- Cockpit canopy of a foam toy jet that flies and crashes; it closes a hollow in the nose and completes its outline.
- Datum: centre of its oval seat; x aft, z up, mm.
- The seat is flat, in a recess 32.9 long and 14.5 wide. The hollow inside it is 21 x 9.5 with round ends, centred at x -4.
- The nose around it has crown heights of 2.8, 6.1, 7.1 and 6.6 at x -16.5, -6.5, 3.5 and 14.5. Its half widths there are 7.9, 8.6, 9.2 and 9.8, measured at z -9.1.
- Each cross-section is a superelliptic arch of power 2.3 that leans in by 5% of its height.
- It must follow that surface, or stand slightly above it.
- Loads: knocks and finger pressure. Every gram counts.
- 200,000 a year.

The canopy has to continue a curved nose and weigh little, so it is a thin shell. At 200,000 a year an injection mould suits it, and ABS is stiff and takes glue.

The outline is an oval of 32.8 x 14.4 mm, which leaves 0.05 mm all round in the recess. Its edge leans in by 1° so that it leaves the mould. The outer face follows the nose but stands 0.3 mm proud of it.

The wall is 1.05 mm at the top of the roof and at the ends and sides of the rim. It thins to 0.98 mm on the roof's front slope and to 0.96 mm on the rim between its ends and sides. The rim lies on the foam seat, but for slivers up to 0.35 mm wide that overhang the hollow near its front, and gives about 70 mm² for glue. A core forms the whole inside in one straight pull, with no clips or undercuts. Knocks pass through the rim into the foam.

The model, in build123d:

```python
"""Canopy, placed as on the jet: the centre of its seat, the brief's datum, is at x -98.5, y 0, z 32.6."""

import math
from bisect import bisect
from functools import cache
from itertools import accumulate
from build123d import *

DRAFT = 1  # degrees on moulded walls
CHINE_Z = 23.5
NOSE = [(-146.3, 5.0, 20.3, 28.3), (-133, 6.5, 19.8, 30.7), (-124, 7.2, 19.8, 32.8), (-115, 7.9, 19.8, 35.4), (-105, 8.6, 19.8, 38.7),
        (-95, 9.2, 19.7, 39.7), (-84, 9.8, 18.8, 39.2), (-69, 10.5, 17.9, 38.2)]  # x, half width, bottom, top
NOSE_DOME, NOSE_FULL = 8, (2.3, 2.2)  # length of the tip; powers of the upper and lower arch
CANOPY_X, CANOPY_A, CANOPY_B, CANOPY_PROUD = -98.5, 16.4, 7.2, 0.3
CANOPY_WALL, CANOPY_SILL = 1.05, 32.6


def nose_section(x, half, z0, z1):
    """Two superelliptic arches that meet on the chine and lean in from it."""
    edges = []
    for high, power in zip((z1 - CHINE_Z, z0 - CHINE_Z), NOSE_FULL):
        lean = min(0.05 * abs(high), 0.6 * half)
        turns = [k * math.pi / 400 for k in range(401)]
        rise = [abs(math.sin(t)) ** (2 / power) if 0 < k < 400 else 0 for k, t in enumerate(turns)]
        fine = [Vector(x, (half - lean * r) * math.copysign(abs(math.cos(t)) ** (2 / power), math.cos(t)), CHINE_Z + high * r) for t, r in zip(turns, rise)]
        run = [0, *accumulate((b - a).length for a, b in zip(fine, fine[1:]))]
        spots = [(bisect(run, s := run[-1] * k / 12) - 1, s) for k in range(1, 12)]
        points = [fine[0], *(fine[i] + (fine[i + 1] - fine[i]) * ((s - run[i]) / (run[i + 1] - run[i])) for i, s in spots), fine[-1]]
        ways = [Vector(0, -lean, way * high).normalized() * (run[-1] / 12) for way in (1, -1)]
        edges.append(Edge.make_spline(points, ways, parameters=list(range(13)), scale=False))
    return Wire(edges)


def even(rows, count=26):
    """Rows at even steps, on curves that pass through the given ones and never overshoot them."""
    steps = [math.hypot(b[0] - a[0], max(abs(v - u) for u, v in zip(a[1:], b[1:]))) for a, b in zip(rows, rows[1:])]
    rates = [[(v - u) / h for u, v in zip(a, b)] for a, b, h in zip(rows, rows[1:], steps)]
    slopes = [rates[0], *([2 * p * q / (p + q) if p * q > 0 else 0 for p, q in zip(a, b)] for a, b in zip(rates, rates[1:])), rates[-1]]
    out = []
    for i in range(count):
        s, k = i * sum(steps) / (count - 1), 0
        while k < len(steps) - 1 and s > steps[k]:
            s, k = s - steps[k], k + 1
        t, h = s / steps[k], steps[k]
        out.append([(1 + 2 * t) * (1 - t) ** 2 * a + t * (1 - t) ** 2 * h * p + t * t * (3 - 2 * t) * b + t * t * (t - 1) * h * q
                    for a, b, p, q in zip(rows[k], rows[k + 1], slopes[k], slopes[k + 1])])
    return out


@cache
def nose(sunk=0.0):
    """The forward fuselage, or a surface that lies so far under its skin."""
    rows = [(x, half - sunk, z0 + sunk, z1 - sunk) for x, half, z0, z1 in NOSE]
    tip, half, z0, z1 = rows[0]
    dome = [(tip + sunk + (NOSE_DOME - sunk) * f ** 2.4, half * f, CHINE_Z + (z0 - CHINE_Z) * f, CHINE_Z + (z1 - CHINE_Z) * f) for f in (0.12, 0.3, 0.5, 0.7, 0.85, 1)]
    return Solid.make_loft([nose_section(*row) for row in even(dome + rows[1:], 34)])


def canopy_outline(gap=0.0, draft=DRAFT):
    """The oval that bounds the canopy, rising from its sill."""
    with BuildPart() as oval:
        for rise in (0, 10):
            grown = gap - rise * math.tan(math.radians(draft))
            with BuildSketch(Plane.XY.offset(CANOPY_SILL + rise)), Locations((CANOPY_X, 0)):
                Ellipse(CANOPY_A + grown, CANOPY_B + grown)
        loft()
    return oval.part


def canopy_room():
    return canopy_outline(-CANOPY_WALL) & nose(CANOPY_WALL - CANOPY_PROUD)


with BuildPart() as canopy:
    add(canopy_outline())
    add(nose(-CANOPY_PROUD), mode=Mode.INTERSECT)
    add(canopy_room(), mode=Mode.SUBTRACT)

result = canopy.part
```
